Two of these beams, 240 a year, clamp the lower yoke of a transformer core between them and carry its three coils, in hot oil, in a tank 2294 mm long inside. From mid-length, the yoke-side face and the underside, M20 yoke bolts pass at x = ±905, 178 mm up; M16 bolts hold the core's soles underneath at x = 0 and ±700, 62 mm out; and seats 370 mm long carry the coils 330 mm up at the same x, from 33 to 99 mm out. In a short circuit each coil presses on this beam with 55 kN, held by M20 tie rods at x = ±350 and ±1025, 62 mm out, that screw into a 56 × 30 mm bar welded below the seats. Two resin-glass bands 60 mm wide, at x = ±265, are wound round both beams and the yoke, and pull with 20 kN a side over the flanges' edges.

The beam needs a flat back against the yoke, a shelf on top for the coils and a foot below for the soles. One 12 mm plate folded into a channel gives all three, and its open side lets a spanner reach the bolts. It is 330 mm high and 2120 mm long, so 24.5 mm of steel is left beyond the outer tie rods' holes.

The flanges reach 100 mm out. With a 20 mm inside bend, the flat part starts at 32 mm, so the coil seats lie wholly on it.

The flanges are the critical places. On its own, under one coil, the upper one would see 55,000 × 54 / (370 × 12² / 6) = 334 MPa, which S235 could not bear. The beam is therefore S355, and the bar under the flange shares the load. The lower flange has no bar, and each band bends its edge upward with 20 kN all the time. Spread at 45° over 60 + 2 × 88 = 236 mm of the flange's root, that makes 20,000 × 88 / (236 × 12² / 6) = 311 MPa, which S355 bears with only 12% in hand.

The plate must be ordered as S355MC, the grade for cold folding: ordinary S355 of 12 mm may crack at an inside bend under 25 mm.

The outline and the yoke-bolt holes are laser-cut. The flange holes, 18 mm for the soles and 21 mm for the rods, are drilled after folding, so that bending errors don't shift them.

CAD program (build123d, mm):

```python
"""Lower frame."""

from build123d import *

FLOOR_T = 15
SKID_H = 160
FLOOR_Z = SKID_H + FLOOR_T
LIMB_PITCH = 700
PACKETS = [(340, 82), (320, 141), (290, 195), (250, 243), (200, 285), (140, 320)]  # strip width, stack across it
YOKE_H = PACKETS[0][0]
LIMB_X = (-LIMB_PITCH, 0, LIMB_PITCH)
SOLE_T = 20
SOLE_PAD_T = 8
LOW_YOKE_Z = FLOOR_Z + SOLE_T + SOLE_PAD_T + YOKE_H / 2
FRAME_L = 2120
FRAME_H = 330
FRAME_W = 100
FRAME_T = 12
LOW_FRAME_Z = FLOOR_Z + SOLE_T
FRAME_HOLE_OUT = 62
TIE_X = (-1025, -350, 350, 1025)
YOKE_BOLT_X = (-905, 905)  # through spacers as long as the pressed stack is thick, so that they don't bow the frames


def folded(points, thickness, width, radius, plane=Plane.XZ, edge=0):
    """A strip whose middle runs through points of the plane, astride that plane; radius is inside the bends, and edge on its long edges."""
    spots = [plane.from_local_coords(p) for p in points]
    with BuildPart() as part:
        with BuildLine() as path:
            FilletPolyline(*spots, radius=radius + thickness / 2)
        with BuildSketch(Plane(spots[0], x_dir=plane.z_dir, z_dir=spots[1] - spots[0])) as section:
            Rectangle(width, thickness)
            if edge:
                fillet(section.vertices(), edge)
        sweep(path=path.wire())
    return part.part


def drill(start, way, d, depth):
    """The room of a hole, or a round boss."""
    return Solid.make_cylinder(d / 2, depth, Plane(start, z_dir=way))


UP = (0, 0, 1)
FAR = (0, 1, 0)


def clamp_frame(points, web_holes, flange_holes):
    """Folded plate along x; the web's back lies on y = 0."""
    with BuildPart() as part:
        add(folded(points, FRAME_T, FRAME_L, 20, Plane.YZ))
        for x, z, d in web_holes:
            add(drill((x, 0, z), FAR, d, FRAME_T), mode=Mode.SUBTRACT)
        for x, z, d in flange_holes:
            add(drill((x, FRAME_HOLE_OUT, z), UP, d, FRAME_T), mode=Mode.SUBTRACT)
    return part.part


m = FRAME_T / 2

result = clamp_frame([(FRAME_W, m), (m, m), (m, FRAME_H - m), (FRAME_W, FRAME_H - m)], [(x, LOW_YOKE_Z - LOW_FRAME_Z, 22) for x in YOKE_BOLT_X],
                   [(x, 0, 18) for x in LIMB_X] + [(x, FRAME_H - FRAME_T, 21) for x in TIE_X])
```
